Please design the front end of a steel tap-off box that plugs onto busbar trunking. Heights count from the underside of the box floor, depths inward from the wall's outer face.

The box sides have inner faces 180 mm apart and rise to 91.5 mm, where a foam gasket in the lid needs a flat landing. The trunking is 150 mm wide, with its top face at -5 mm. This wall sets the seating depth there and locates the box sideways with under 1 mm of play a side. Contacts and a plastic blade hang down to -52 mm and need guarding when the box is set down.

The lid's quarter-turn lock has a 4 mm shank, 17 mm in. Its 4 mm wide tongue reaches 7 mm toward the wall when free, and must pull up against this part from below, at 90 mm. Installers want two M32 cable entries, opened by hand. The box's rear wall should come off the same die, without these entries; there the lid turns on 4 mm rivets through the box sides, 8 mm in and 41 mm up. 4,000 a year.

One folded piece of 1.5 mm galvanised sheet does all of it. The edge over the trunking sits at -5 mm and is the stop. On either side a leg runs down to -53 mm, just past the blade. The legs stand 151.6 mm apart, 0.8 mm of play a side, and their feet are cut back at a slant to lead the box on.

Side flanges 16 mm deep fit inside the box sides for spot welding; down the legs they narrow to 8 mm and act as stiffeners. The top flange is 25.5 mm deep. It gives the gasket its landing and holds a keyhole, 13.5 x 6.5 mm, that passes the tongue and catches it once turned.

The two cable entries are 32.4 mm discs, sheared 70% through from outside so that a blow frees them. A die pierces, blanks and half-shears the part at an even depth, and a brake folds the three flanges. The side flanges also carry a pair of 4.1 mm holes. They take the lid's pivot rivets in the rear wall; at the front they stay empty, covered by the box sides.

The model, in CadQuery:

```python
"""End wall."""

import cadquery as cq

SIDES = (-1, 1)
HALF_W = 75
HALF_H = 31
SHEET = 1
BOX_Z = 36
BODY_Y = 91
BODY_H = 91.5
END_X, END_T, END_FLANGE, LEG_GAP, LEG_FLANGE, LEG_L = (-34, 278), 1.5, 16, 2 * HALF_W + 1.6, 8, 53
KNOCKOUT_D = 32.4
KNOCKOUT_SHEAR = 0.7
KNOCKOUT_Y = 62
KNOCKOUT_Z = 29
PIVOT_X = 270
PIVOT_Z = 41
LOCK_X = -17
LOCK_D = 10
LOCK_SHANK = 4
TONGUE_Y = 2.5
PIVOT_D = 4


def block(x0, x1, width, z0, z1):
    """A block from x0 to x1 and z0 to z1, centred on y = 0."""
    return cq.Workplane("XY", origin=(x0, 0, z0)).box(x1 - x0, width, z1 - z0, centered=(False, True, False))


def make_end_wall(formed=True):
    """Outer face on x = 0. The legs straddle the trunking and guard the jaws."""
    half, lock = BODY_Y - SHEET, LOCK_X - END_X[0]
    web_z, side_top = HALF_H - BOX_Z, BODY_H - 2 * END_T

    # web with its two side flanges
    inside = block(END_T, END_FLANGE, 2 * (half - END_T), -LEG_L, side_top).edges("|Z and <X").fillet(END_T)
    part = block(0, END_FLANGE, 2 * half, -LEG_L, side_top).edges("|Z and <X").fillet(2 * END_T).cut(inside)

    part = part.cut(block(-END_FLANGE, END_FLANGE, LEG_GAP, -LEG_L, web_z))
    lead_in = (
        cq.Workplane("XY", origin=(0, 0, -LEG_L))
        .rect(2 * END_FLANGE, LEG_GAP + 6)
        .extrude(6, taper=30)
    )
    part = part.cut(lead_in)
    part = part.cut(block(LEG_FLANGE, 2 * END_FLANGE - LEG_FLANGE, 2 * BODY_Y, -LEG_L, 3))

    # web with its top flange
    top_x, top_w = lock + 8.5, 2 * (half - 2 * END_T)
    below = block(END_T, top_x, top_w, web_z, BODY_H - END_T).edges("|Y and <X and >Z").fillet(END_T)
    top = block(0, top_x, top_w, web_z, BODY_H).edges("|Y and <X and >Z").fillet(2 * END_T).cut(below)
    part = part.union(top)

    # keyhole of the lid lock
    keyhole = block(
        lock - LOCK_D / 2 - TONGUE_Y - 0.5, lock + LOCK_D / 2 + 0.5, LOCK_SHANK + 2.5, BODY_H - END_T, BODY_H
    )
    part = part.cut(keyhole)

    pivot = (
        cq.Workplane("XZ", origin=(END_X[1] - PIVOT_X, 0, PIVOT_Z))
        .circle(PIVOT_D / 2 + 0.05)
        .extrude(BODY_Y, both=True)
    )
    part = part.cut(pivot)

    if formed:
        # discs sheared part of the way in from the outer face
        discs = (
            cq.Workplane("YZ", origin=(0, 0, KNOCKOUT_Z))
            .pushPoints([(KNOCKOUT_Y * s, 0) for s in SIDES])
            .circle(KNOCKOUT_D / 2)
            .extrude(KNOCKOUT_SHEAR * END_T)
        )
        part = part.cut(discs).union(discs.translate((END_T, 0, 0)))
    return part


result = make_end_wall()
```
